A strainer hangs on the suction pipe of a slurry pump. This part joins the strainer's tubular body to the pipe's flange.

- Pipe flange: 180 across, 8 thick, 74 bore, four 9 mm holes on a 160 circle, at 45 degrees to the vertical.
- Gasket between the two: rubber, 180 outside, 100 bore, 2.5 thick when squeezed.
- Strainer body: stainless tube 140 outside, 132 inside, concentric, starting right behind this part.
- Load: the full strainer weighs about 13 kg, its centre 150 from the joint. The pressure is only 0.3 m of water.
- Water with glass beads inside, splashes outside.
- Fitted with the body already in place; spanners reach only the pipe's side.
- 50 a year.

Behind the bolt circle stands the 140 mm body. An M8 nut there would have about 2.5 mm between its corners and the tube, less than the weld takes. So the four holes are tapped M8 and take studs, and all nuts go on the pipe's side.

The load is light: 13 kg at 150 mm make 19 N m, which the upper two studs, 113 mm above the lower ones, hold with about 85 N each. A thickness of 8 mm gives the thread one diameter of depth, and keeps the ring stiff enough to press the gasket evenly.

Outside diameter and bore, 180 and 100 mm, follow the gasket. The ring covers the tube's end and stands out 20 mm round it. At the tapped holes 6 mm of that is left for the weld, enough for a tight fillet on a 4 mm wall. Stainless 304 matches the body. The blank is laser cut from plate, then the holes are drilled and tapped.

CAD program (FreeCAD, mm):

```python
"""Strainer flange."""

import math

import FreeCAD as App
import Part
from FreeCAD import Vector

FLANGE_D, FLANGE_T, FLANGE_BORE, FLANGE_BOLTS, FLANGE_N, FLANGE_TURN = 180, 8, 100, 160, 4, 45
outside = FLANGE_D
bore = FLANGE_BORE
thickness = FLANGE_T
bolts = FLANGE_BOLTS
count = FLANGE_N
hole = 8
start = FLANGE_TURN

part = Part.makeCylinder(outside / 2, thickness)
if bore:
    part = part.cut(Part.makeCylinder(bore / 2, thickness))
for i in range(count):
    angle = math.radians(start + i * 360 / count)
    centre = Vector(bolts / 2 * math.cos(angle), bolts / 2 * math.sin(angle), 0)
    part = part.cut(Part.makeCylinder(hole / 2, thickness, centre))

result = part
Part.show(result)
```
